The rear arm of a palletizing robot is a square tube that ends in a fork. This part is one leg of the fork, 240 a year.

Datum: the arm's foot pin, with x up the arm and z outward from the side of the square tube. A solid eye round the pin ends at x = 60 mm, 114.3 mm wide and 31.75 mm thick from z = 0. The 101.6 mm square tube starts at x = 750. At x = 280 a second pin passes, in a steel bush of 60 mm diameter and 31.75 mm length. Between the legs a link swings, so nothing may reach inside z = 0.

At peak drive force each leg carries 10 kN along its length, and 1.5 kN m in the plane of the arm's swing, greatest at the second pin. The arm's weight matters, as it is accelerated with every bag.

A solid bar would match the eye but weigh about four times as much. Rectangular tube of 114.3 × 31.75 mm with 3 mm walls has the same outline, so it butts squarely on the eye and its inner side stays flush at z = 0. It is S235, sawn and welded.

The second pin is the weak spot, since a 60.2 mm hole goes through both broad walls. About 18,800 mm³ of section modulus is left there, so 1.5 kN m gives 80 MPa. The 10 kN adds about 21 MPa on what remains of the walls. The welded-in bush helps, but is not counted.

The leg runs to x = 885, and so overlaps the square tube by 135 mm for its welds. That end is sawn at 45°, with the long side on the tube, so the fork tapers off into the arm.

The part in FreeCAD (millimetres):

```python
"""Rear leg."""

import FreeCAD as App
import Part
from FreeCAD import Vector

T32 = 31.75
PANTOGRAPH = 6
FRONT_ARM = 1400  # the robot's other arm, from pin to pin
REAR_ARM = FRONT_ARM * PANTOGRAPH / (PANTOGRAPH - 1)
PIN_BUSH_D = 60
LEG_W = 114.3
LEG_WALL = 3
LEG_CORNER = 4
LEG_EYE = 60
REAR_LEG = 885


def rounded_bar(width, height, corner, length):
    """A solid bar along x, centred on the axis, with its long edges rounded."""
    bar = Part.makeBox(length, width, height, Vector(0, -width / 2, -height / 2))
    return bar.makeFillet(corner, [e for e in bar.Edges if e.BoundBox.XLength > length / 2])


def box_tube(width, height, wall, corner, length):
    """A hollow section along x."""
    outer = rounded_bar(width, height, corner, length)
    inner = rounded_bar(width - 2 * wall, height - 2 * wall, corner - wall, length)
    return outer.cut(inner)


def leg_tube(length, wall, corner):
    """One leg of an arm's lower fork, from its eye to the bevel."""
    tube = box_tube(LEG_W, T32, wall, corner, length - LEG_EYE)
    tube = tube.translated(Vector(LEG_EYE, 0, T32 / 2))
    points = [(length, 0), (length, T32), (length - T32, T32), (length, 0)]
    profile = Part.Face(Part.makePolygon([Vector(x, -LEG_W, z) for x, z in points]))
    return tube.cut(profile.extrude(Vector(0, 2 * LEG_W, 0)))


def make_rear_leg():
    leg = leg_tube(REAR_LEG, LEG_WALL, LEG_CORNER)
    hole = Part.makeCylinder(PIN_BUSH_D / 2 + 0.1, T32 + 2, Vector(REAR_ARM - FRONT_ARM, 0, -1))
    return leg.cut(hole)


result = make_rear_leg()
Part.show(result)
```
